A suction cup rides on this sliding holder, which also brings it air. Heights are from the lower end of its guide: the 6 mm bore runs to 14.5 mm, and an 8 mm recess above it has its floor at 14.8 mm. A spring, 8.4 mm inside, pushes the holder up at 23 mm, and the inward stroke must end after 4 mm. An M5 lock nut, 5 mm high, stops it against the guide's lower end. Two M5 fittings with 5 mm threads, heads up to 8.8 mm across and O-ring recesses 6.6 mm across enter from opposite sides at 27 mm, on faces 12 mm apart. The silicone cup seats at 31 mm; its 7 mm bore widens to 9 mm, 4 mm in. A lip at 54 mm may be pushed sideways with 20 N. Make 6,000 a year.

Flat faces 12 mm apart suggest hexagon bar: the flats seal the fittings and take a spanner. Brass C360 is turned from both ends, cross-drilled, tapped and nickel-plated.

The shank is 5.94 mm. At the guide's mouth the push gives 20 x 40 = 800 N mm over 20.6 mm³, or 39 MPa, which is low for brass. Its shoulder lies level with the guide's lower end. The lock nut therefore tightens on the stem itself and leaves it free to slide.

A 7.6 mm collar under the hexagon centres the spring. It ends at 18.8 mm, 4 mm above the recess floor, and so stops the inward stroke.

The M5 hole runs straight through. The two threads leave 2 mm between them, where a 3.5 mm bore starts up to the cup. Air never reaches the slide, so no sliding seal is needed. The spigot is 7.6 mm with a 9.6 mm ridge, each 0.6 mm over the cup's bore, which grips and seals.

CAD program (CadQuery, mm):

```python
"""Stem. z = 0 lies 12 mm above the lower end of the guide, which is called the bush here."""

from math import cos, radians, tan
import cadquery as cq

PLATE_T = 1
BUSH_L = 12
BUSH_HEAD_H = 3
BUSH_BORE, STEM_PLAY = 6, 0.06  # reamed and greased
LOCK_H = 5
M5 = 5
M5_RELIEF_D = 3.9
M5_RELIEF_W = 1.2
M5_CHAMFER = 0.5
EDGE = 0.3
HEX_CHAMFER = 40
HEX_FACE_IN = 0.1
STEM_D = BUSH_BORE - STEM_PLAY
SHANK_EDGE = 0.1
CENTRE_DEPTH = 1.3  # 60 degree centre hole in the tail
COLLAR_D, COLLAR_H = 7.6, 4.2
STEM_AF, STEM_HEAD_H, STEM_CORNER_D = 12, 8, 13.6
SPRING_GAP = 7
SPIGOT_D, SPIGOT_NECK, SPIGOT_RIDGE_D, SPIGOT_LAND, SPIGOT_TIP_D, SPIGOT_L = 7.6, 4, 9.6, 1, 6.6, 7.5
STEM_AIR_D = 3.5
SHANK_Z = -BUSH_L
TAIL_Z = SHANK_Z - LOCK_H
BUSH_TOP = PLATE_T + BUSH_HEAD_H
HEX_Z = BUSH_TOP + SPRING_GAP
PORT_Z = HEX_Z + STEM_HEAD_H / 2
CUP_Z = HEX_Z + STEM_HEAD_H
PORT_MOUTH_D = 5.2
PORT_X = STEM_AF / 2


def turned(points):
    """A closed outline through (radius, z), revolved about the z axis."""
    return cq.Workplane("XZ").polyline(points).close().revolve(360, (0, 0, 0), (0, 1, 0))


def hex_chamfer(across_flats, z, way):
    """The ring that a chamfer takes off a hexagon's face at z; way points into the hexagon."""
    r = across_flats / 2 - HEX_FACE_IN
    return turned([(r, z), (r + 2, z), (r + 2, z + way * 2 * tan(radians(HEX_CHAMFER)))])


tail, relief, shank, collar = M5 / 2, M5_RELIEF_D / 2, STEM_D / 2, COLLAR_D / 2
neck, ridge = SPIGOT_D / 2, SPIGOT_RIDGE_D / 2
end, collar_z, ridge_z = TAIL_Z, HEX_Z - COLLAR_H, CUP_Z + SPIGOT_NECK

lower = turned([(0, end + CENTRE_DEPTH), (CENTRE_DEPTH * tan(radians(30)), end), (tail - M5_CHAMFER, end), (tail, end + M5_CHAMFER),
                (tail, SHANK_Z - M5_RELIEF_W), (relief, SHANK_Z - M5_RELIEF_W), (relief, SHANK_Z), (shank - SHANK_EDGE, SHANK_Z),
                (shank, SHANK_Z + SHANK_EDGE), (shank, collar_z), (collar - EDGE, collar_z), (collar, collar_z + EDGE),
                (collar, HEX_Z), (0, HEX_Z)])
spigot = turned([(0, CUP_Z), (neck, CUP_Z), (neck, ridge_z), (ridge, ridge_z), (ridge, ridge_z + SPIGOT_LAND),
                 (SPIGOT_TIP_D / 2, CUP_Z + SPIGOT_L), (0, CUP_Z + SPIGOT_L)])

stem = (
    cq.Workplane("XY", origin=(0, 0, HEX_Z))
    .polygon(6, STEM_AF / cos(radians(30)))
    .extrude(STEM_HEAD_H)
    .intersect(cq.Workplane("XY").circle(STEM_CORNER_D / 2).extrude(CUP_Z))
    .cut(hex_chamfer(STEM_AF, HEX_Z, 1))
    .cut(hex_chamfer(STEM_AF, CUP_Z, -1))
    .union(lower)
    .union(spigot)
)
for plane, side in (("ZX", 1), ("XZ", -1)):
    stem = (
        stem.copyWorkplane(cq.Workplane(plane, origin=(0, side * PORT_X, PORT_Z)))
        .cskHole(M5, PORT_MOUTH_D, 90, depth=STEM_AF)
    )
air = cq.Workplane("XY", origin=(0, 0, PORT_Z)).circle(STEM_AIR_D / 2).extrude(STEM_HEAD_H + SPIGOT_L)

result = stem.cut(air)
```
